The operator's console of a router is a sheet-steel cabinet, and this part is its top, which also holds the two side walls apart and square. The walls' inner faces are 561 mm apart. Each wall has a lip turned inward at the front and the rear, and between the lips' inner faces there is 539 mm. In front, the door has a top of its own, which ends 2 mm short of the lips; behind, the hinged rear panel is open at its top, and its inner face stands 20 mm off the lips. The top surface must end level with the walls, 1,705 mm above the floor. It carries its own weight and whatever light things people put on it, and it keeps falling wood dust off the monitor and the computer. One is needed for each of 40 machines a year.

The part has to be stiff enough to square the cabinet, yet it carries almost nothing. A shallow pan in 1.52 mm DC01 does this, cut by laser and folded twice, so it needs no tooling.

It is 561 mm wide, to touch both walls for welding, and 535 mm deep, which leaves 2 mm to the lips at front and rear, so it slides in even if a fold is slightly out.

The front and rear edges turn down 28 mm. The flanges stiffen the long free edges and give the welds height on each wall, which is what resists racking. Turned down, they leave the top flat and level with the walls, with no rim to collect dust. The sheet has no holes, but on its own it would let dust in: a slot of 5.5 mm would stay open between its front flange and the door's top, right over the monitor, and one of 24 mm between its rear flange and the rear panel. So each flange carries a self-adhesive strip of soft EPDM foam between the lips, 10 mm thick, 15 mm high and 510 mm long, stuck on after coating with its upper edge level with the roof. In front, the door's top squeezes it to 5.5 mm. Behind, the foam alone would leave 14 mm open, so the rear panel's designer is asked to give the panel a top too: a strip of 1.52 mm sheet, welded in level with the roof and 18 mm deep, which squeezes the foam to 6 mm. Until the panel has this top, the 14 mm behind stay open; after that, only small gaps at the lips do, 20 mm or more to the side of the monitor and clear of the computer. Powder coating follows once the cabinet is welded.

The model, in build123d:

```python
"""Console roof. Its top lies on z = 0, which is 1,705 mm above the floor; y runs back from the door's face."""

from build123d import *

SHEET = 1.52
CONSOLE_HALF = 282
CONSOLE_Y = (36, 578)


def beside(points, distance):
    """The line that runs that far to the left of another."""
    points = [Vector(p) for p in points]
    normals = [Vector(a.Y - b.Y, b.X - a.X).normalized() for a, b in zip(points, points[1:])]
    moved = [p + (m + n) * (distance / (1 + m.dot(n))) for p, m, n in zip(points, normals[:1] + normals, normals + normals[-1:])]
    return [(p.X, p.Y) for p in moved]


def folded(points, t, radius=None):
    """Section of a folded sheet: the metal lies left of the line; inner bend radius one thickness, unless given."""
    other, line = beside(points, t), [Vector(p) for p in points]
    with BuildSketch() as sketch:
        Polygon(*points, *other[::-1], align=None)
        for a, b, c, far in zip(line, line[1:], line[2:], other[1:]):
            left = (b - a).cross(c - b).Z > 0
            fillet(sketch.vertices().sort_by_distance(b)[0], (radius or t) + t * left)
            fillet(sketch.vertices().sort_by_distance(Vector(far))[0], (radius or t) + t * (not left))
    return sketch.sketch


CONSOLE_INNER = CONSOLE_HALF - SHEET


def deck(t, way):
    """A pan between the side walls, its flanges turned up (1) or down (-1) from z = 0."""
    front, rear = CONSOLE_Y[0] + SHEET + 2, CONSOLE_Y[1] - SHEET - 2
    line = [(front, way * 28), (front, 0), (rear, 0), (rear, way * 28)][::way]
    extrude(Plane.YZ * folded(line, t), CONSOLE_INNER, both=True)


with BuildPart() as part:
    deck(SHEET, -1)  # after coating, each flange gets a foam strip that keeps dust out

result = part.part
```
